The pump of a pool robot blows upward through a 132.6 x 72.6 mm opening in the white top deck, with 5 mm corners. This part covers that opening, lets the jet out of a 62 mm duct with little loss, and keeps fingers from blades 39 mm below. Small ledges along the opening's long edges lie 2.5 mm under the deck's surface. The opening's floor is 2.5 mm thick with its underside 20.1 mm below the surface, and has two slots, 2.75 x 9.8 mm, whose outer edges are 53.35 mm either side of the middle. The surface falls 3° toward the robot's rear but the floor is level, so the 20.1 mm holds at the middle, and the slots are centred 1 mm forward of it, square under the middle of the grille. It must go on last, without screws, and live in sun and chlorine; 30,000 a year.

Ten slots of 5.4 x 64 mm give 3,460 mm2, more than the duct's 3,020 mm2, so the grille is not the narrowest place for the jet. The slots are narrow enough to hold back a finger.

Eleven bars, 7 mm wide at 12.4 mm pitch, stand 3 mm proud of a 2.5 mm plate that lies on the ledges. The bars are hollowed from below to keep the ASA thin and free of sink marks.

Two legs reach down through the floor's slots and hook under it. A barb must spring in by 0.7 mm. With a leg about 2 mm thick and 18 mm long the strain is 1.5 x 2 x 0.7 / 18² = 0.65 %, which ASA stands. The legs hang under bars next to open slots, so the mould's upper half reaches down through those slots to form the barbs and needs no slide.

The part in CadQuery (millimetres):

```python
"""Outlet grille."""

import math
import cadquery as cq

WALL = 2.5
ROOF_Y = 63
ROOF_Z = 235.6
ROOF_FALL = 3
GRILLE_Y, GRILLE_HALF, GRILLE_LONG, BARS, BAR_PITCH, BAR_WIDE, BAR_HIGH, PLENUM_FLOOR = 101, 66, 72, 11, 12.4, 7, 3, 216
GRILLE_HOOK_X = 4 * BAR_PITCH


def slope(angle):
    return math.tan(math.radians(angle))


def pad(wide, long, root, tip, r, draft):
    """A round-cornered block with these sizes at its root, drafted toward its tip."""
    outline = cq.Sketch().rect(wide, long).vertices().fillet(r)
    return cq.Workplane("XY", origin=(0, 0, root)).placeSketch(outline).extrude(tip - root, taper=draft)


def roof_z(y):
    return ROOF_Z - (y - ROOF_Y) * slope(ROOF_FALL)


GRILLE_CATCH = PLENUM_FLOOR - WALL - roof_z(GRILLE_Y) - 0.3

x, y = GRILLE_HALF + 0.05, GRILLE_LONG / 2
rows = [(k - BARS // 2) * BAR_PITCH for k in range(BARS)]

bar = pad(BAR_WIDE, 2 * y - 1.2, 0, BAR_HIGH - 1, 2.6, math.degrees(math.atan(0.2 / (BAR_HIGH - 1)))).union(
    pad(BAR_WIDE - 0.4, 2 * y - 1.6, BAR_HIGH - 1, BAR_HIGH, 2.4, math.degrees(math.atan(0.9)))
)
groove = pad(2.4, 2 * y - 10, -WALL, 0.6, 1, 3)
window = (
    cq.Workplane("XY")
    .box(BAR_PITCH - BAR_WIDE, 2 * y - 8, 3 * WALL)
    .edges("|Z")
    .fillet(1)
)

# A leg tapers in both its front and its side profile
leg = (
    cq.Workplane("XZ")
    .polyline([
        (BAR_WIDE / 2 - 2.2, -WALL),
        (BAR_WIDE / 2, -WALL),
        (BAR_WIDE / 2 + 0.22, GRILLE_CATCH - 3),
        (BAR_WIDE / 2 - 1.5, GRILLE_CATCH - 3),
    ])
    .close()
    .extrude(10, both=True)
    .intersect(
        cq.Workplane("YZ")
        .polyline([(-4.5, -WALL), (4.5, -WALL), (4.2, GRILLE_CATCH - 3), (-4.2, GRILLE_CATCH - 3)])
        .close()
        .extrude(BAR_WIDE)
    )
)
barb = (
    cq.Workplane("XZ")
    .polyline([
        (BAR_WIDE / 2 - 1, GRILLE_CATCH),
        (BAR_WIDE / 2 + 0.95, GRILLE_CATCH),
        (BAR_WIDE / 2 + 0.95, GRILLE_CATCH - 0.6),
        (BAR_WIDE / 2 + 0.22, GRILLE_CATCH - 3),
        (BAR_WIDE / 2 - 1, GRILLE_CATCH - 3),
    ])
    .close()
    .extrude(4.2, both=True)
)
hook = leg.union(barb).translate((GRILLE_HOOK_X, 0, 0))

p = (
    cq.Workplane("XY")
    .box(2 * x, 2 * y, WALL, centered=(True, True, False))
    .translate((0, 0, -WALL))
    .edges("|Z")
    .fillet(5)
)
for at in rows[:-1]:
    p = p.cut(window.translate((at + BAR_PITCH / 2, 0, 0)))
for at in rows:
    p = p.union(bar.translate((at, 0, 0)))
for at in rows:
    p = p.cut(groove.translate((at, 0, 0)))

result = p.union(hook).union(hook.mirror("YZ"))
```
